- Holds a small drag brake against the rim of a cable drum.
- Datum: the rim's surface at the middle of its 22 mm width; z radially out, x along the drum's axis.
- Rim: polyethylene, 312 mm diameter, turning.
- Support: a 3 mm upright whose inner face is at x = 33 mm, with clearance holes for M5 × 12 screws at z = 10 and 34 mm.
- Pad: 11.8 mm across, 10 mm long, with a 6 mm stem 12 mm long. It slides along z.
- Spring behind it: 8 mm across, 16 mm long when set, 10 N.
- Thumb screw: M10 × 25, tip at z = 26 mm when set. It adjusts the spring, and locks the drum when run in.
- Allow 300 N on the pad when locked by hand.
- Splashed, outdoors. 12 yearly.

The block is a bracket and a guide in one. A sawn piece of 6061 flat bar does both, with only drilling and tapping after the saw.

It is 25 mm wide and 40 mm high and starts 2 mm off the rim. It runs from x = −11 mm, level with the rim's far face, to the upright at 33 mm.

A 12 mm bore guides the 11.8 mm pad and houses the spring. It ends at z = 28 mm. Beyond it the M10 thread runs out to the top with about 13 mm of length, so the thumb screw acts in line with the pad.

Two M5 threads in the end face take the upright's screws, each with 9 mm engaged. When the drum is locked, 300 N at 33 mm tries to tip the block off the upright. About its outer edge, 32 mm from the farther screw, that puts roughly 310 N on this screw.

CAD program (build123d, mm):

```python
"""Brake block. z = 0 is the flange's rim, x = 0 its middle; the +x end is screwed to the upright."""

from build123d import *

LOW = (Align.CENTER, Align.CENTER, Align.MIN)
PITCH = {3: 0.5, 4: 0.7, 5: 0.8, 6: 1.0, 8: 1.25, 10: 1.5}  # ISO metric coarse
PLATE_T = 3
FRAME_U = 192
FLANGE_T = 22
DRUM_W = 290
FLANGE_U = DRUM_W / 2 + FLANGE_T
BRAKE_W = 25
BRAKE_Z = (2, 42)
BRAKE_SCREW_Z = (10, 34)
BRAKE_TAP = 11
BRAKE_BORE = 12
BRAKE_BORE_Z = 28
THUMB_D = 10


def drill_depth(d, thread):
    return thread + 3 * PITCH[d]


def tapped(d, thread):
    """Blind tapped holes at the current locations."""
    Hole(d / 2, thread)
    Hole((d - PITCH[d]) / 2, drill_depth(d, thread))


def facing(origin, way, x_dir=None):
    return Plane(origin, x_dir=x_dir, z_dir=way).location


BRAKE_U = FLANGE_U - FLANGE_T / 2
BRAKE_X = (-FLANGE_T / 2, FRAME_U - PLATE_T - BRAKE_U)

with BuildPart() as part:
    with BuildSketch(Plane.YZ.offset(BRAKE_X[0])):
        with Locations((0, sum(BRAKE_Z) / 2)):
            Rectangle(BRAKE_W, BRAKE_Z[1] - BRAKE_Z[0])
    extrude(amount=BRAKE_X[1] - BRAKE_X[0])
    Hole(THUMB_D / 2)
    Hole(BRAKE_BORE / 2, BRAKE_BORE_Z)
    with Locations((0, 0, BRAKE_BORE_Z)):
        Cone(BRAKE_BORE / 2, 0, 0.3 * BRAKE_BORE, align=LOW, mode=Mode.SUBTRACT)  # the drill's point
    with Locations(*[facing((BRAKE_X[1], 0, z), (1, 0, 0)) for z in BRAKE_SCREW_Z]):
        tapped(5, BRAKE_TAP)

result = part.part
```
